This is the hub for the loader's heavy pivots: both steering pivots and both ends of each boom arm. It takes 60 a year.

A 50 mm pin runs through it in two bought bushes, each 50 × 55 × 40 mm. The hub works between two lugs whose inner faces are 100 mm apart. On each side there must be room for a 2 mm thrust washer of 78 mm diameter and a nominal 3 mm of shims, plus 0.5 mm of float in all. The hub is held at mid-length, either square in a 25 mm plate or in a 36 mm thick arm that slants by 4.5°.

The worst place is the boom root, with up to 195 kN across the pin. The two bushes must end up in line. Grease is fed through the pin, from a 5 mm cross hole centred 5 mm to one side of mid-gap. The shims, 0 to 6 mm a side, can set the hub up to 3 mm off mid-gap.

Two bushes on one axis call for a round part with one straight bore. I turn it from thick S355 tube, weld it into its plate or arm, and finish the bore in line afterwards, so that weld distortion is cut away.

The length follows from the gap: 100 - 2 × (2 + 3) - 0.5 = 89.5 mm. The bore is 55 mm right through. With each bush set 1 mm below its end face, 7.5 mm remains between them as a ring for grease. A cross hole 5 mm off mid-gap barely meets this ring: the ring ends 3.75 mm from the middle and the hole starts at 2.5 mm, so only 1.25 mm is open, and a hub shimmed that far the wrong way shuts it. Bushes set flush would not save it: the ring would end at 89.5/2 - 40 = 4.75 mm, and 3 mm of shift would still shut the hole. So I ask the pin's designer, before any pins are made, to move the cross hole 5 mm, to mid-gap, and to drill the lengthwise hole that feeds it 5 mm deeper; then 3.75 + 2.5 - 3 = 3.25 mm stays open even with the hub 3 mm off. The hub suits that pin as it is, with its ring at mid-length.

The outside is 90 mm. That leaves a 17.5 mm wall to weld to, and end faces wide enough to back the 78 mm washer out to its edge. At 195 kN the bushes see 195,000/(2 × 40 × 50) = 49 MPa. The wall averages 195,000/(35 × 89.5) = 62 MPa. All four edges have a 1 mm chamfer, which leads the bushes in.

The part in CadQuery (millimetres):

```python
"""Arm boss."""

import cadquery as cq

BIG, SMALL = 50, 40  # the two sizes of pin
BOSS = {BIG: (90, 55), SMALL: (70, 44)}  # outside, seat of the bush
WIDE_GAP = 100
THRUST_T = 2
THRUST_FLOAT = 0.5
SHIM_PACK = 3
THRUST_ROOM = 2 * (THRUST_T + SHIM_PACK) + THRUST_FLOAT
pin = BIG
length = WIDE_GAP - THRUST_ROOM

outside, seat = BOSS[pin]
result = (
    cq.Workplane("XY")
    .circle(outside / 2)
    .circle(seat / 2)
    .extrude(length / 2, both=True)
    .edges("%CIRCLE")
    .chamfer(1)
)
```
